Please design the lid of an upright exhaust silencer. Datum is the silencer's axis.

The shell is a rolled steel cylinder, 220 outside with a 1.9 wall, and the lid closes its upper end. Two steel pipes, 60 outside with 2 mm walls, pass through it upright, 50 to each side of the axis: the inlet, which goes on down to the lowest chamber, and the tail pipe. Everything is welded gas-tight.

The tail pipe stands 503 above the shell with a 0.29 kg rain cap on its end, and the lid is its only support. Allow for 3 g sideways on a lorry, which is about 15 N·m at the lid. Gas pressure is 0.1 bar. The lid gets hot, and rain can reach it. We build 400 a year.

The pipes decide this piece, not the gas: 0.1 bar on the shell's bore is only about 370 N, while the tail pipe rocks the lid with 15 N·m. I make it a flat disc of S235, 6.35 thick. Bending strength goes with thickness squared, so it is about 11 times as strong as the shell's 1.9 sheet would be.

The diameter is 226, which leaves a ledge of 3 round the shell for a fillet weld. The two holes are 60.4, so the pipes slip through with 0.2 all round and can be welded from above. Between the holes 40 of plate remains, and 33 from each hole to the rim.

It is laser cut with no bends, then painted with heat-resisting paint after welding, since powder wouldn't stand the heat.

The part in CadQuery (millimetres):

```python
"""Silencer top."""

import cadquery as cq

SADDLE_T = 6.35
TAIL_Y = 270
PIPE_D = 60
SILENCER_Y = TAIL_Y - 50
SILENCER_D = 220

PORT = TAIL_Y - SILENCER_Y  # inlet and tail pipe stand this far to each side of the silencer's axis

result = (
    cq.Workplane("XY")
    .circle((SILENCER_D + 6) / 2)
    .pushPoints([(0, -PORT), (0, PORT)])
    .circle((PIPE_D + 0.4) / 2)
    .extrude(SADDLE_T)  # thick enough to carry both pipes
)
```
